- Upper seat of a suspension spring, fixed under a folded flange in a robot's frame.
- The flange is 3.42 mm thick. The spring's axis lies 23 mm from the upright web and 11.6 mm from the flange's free edge, where the flange has an 8.2 mm hole. A plate lies flat on top.
- Spring: 36 mm outside, 27 mm inside, 126 mm free, 12.15 N/mm. Its foot stands 97.5 mm below the flange at rest, where it should press with about 420 N; the greatest force is 570 N.
- At assembly the spring is jacked up from below, and must find its place unseen.
- The seat stays in the frame for life.

For 420 N the spring must be 420 / 12.15 = 34.5 mm shorter than free, or 91.5 mm long. Of the 97.5 mm available that leaves 6 mm, which is the disc's thickness.

The disc is 37 mm across and supports the whole end coil. It stays 4.5 mm from the web and reaches 6.9 mm past the flange's free edge, which gives the weld a corner to fill.

Below it a 26 mm spigot, 12 mm long, keeps the spring in place. Its end has a 7 mm chamfer, because the spring comes up unseen, and one of common grade may lean by 5% of its free length, 6.3 mm. The 12 mm tip finds the 27 mm bore as long as the spring's top is less than 7.5 mm off; with a 2 mm chamfer it would be only 2.5 mm, and the spring could lodge on the spigot's end. The chamfer leaves 5 mm straight to hold the end coil. Above, an 8 mm pilot locates the seat in the flange for welding; it is 3 mm long and so ends 0.4 mm below the plate on top.

The piece is turned from S235 bar, which welds well. Spigot and bearing face come from one chucking; the pilot is turned after parting off.

The part in build123d (millimetres):

```python
"""Spring seat. The spring bears on z = 0, round the spigot. The pilot locates the seat in the side plate's flange, under which it is welded."""

import math
from build123d import *

LEAD = 0.5
SPRING_D = 36
SPRING_WIRE = 4.5
SPRING_BORE = SPRING_D - 2 * SPRING_WIRE
SPRING_PLAY = 1
SPRING_DISC, SPRING_SPIGOT, SPRING_PILOT = 6, (12, 7), (8, 3)  # its seat under the side plate's flange: thickness; the spigot's length and lead-in; the pilot's diameter and length


def turns(points, closed=False):
    """The angle, in radians to the left, by which a run of straight lines turns at each point."""
    p = [Vector(*q[:2]) for q in points]
    angles = [math.atan2((b - a).cross(c - b).Z, (b - a).dot(c - b)) for a, b, c in zip([p[-1], *p], p, [*p[1:], p[0]])]
    return angles if closed else [0, *angles[1:-1], 0]


def rounded(corners):
    """A polygon; a corner's third number is its radius."""
    with BuildSketch() as sketch:
        Polygon(*(c[:2] for c in (corners if sum(turns(corners, True)) > 0 else corners[::-1])), align=None)
        for x, y, *radius in corners:
            if any(radius):
                fillet(sketch.vertices().sort_by_distance((x, y, 0))[0], radius[0])
    return sketch.sketch


def spring_seat_outline():
    disc, spigot, pilot, top, (length, tip) = (SPRING_D + SPRING_PLAY) / 2, (SPRING_BORE - SPRING_PLAY) / 2, SPRING_PILOT[0] / 2, SPRING_DISC + SPRING_PILOT[1], SPRING_SPIGOT
    return [(0, -length), (spigot - tip, -length), (spigot, tip - length), (spigot, 0), (disc - LEAD, 0), (disc, LEAD), (disc, SPRING_DISC), (pilot, SPRING_DISC), (pilot, top - LEAD), (pilot - LEAD, top), (0, top)]


profile = spring_seat_outline()

with BuildPart() as part:
    with BuildSketch(Plane.XZ):
        add(rounded(profile))
    revolve()

result = part.part
```
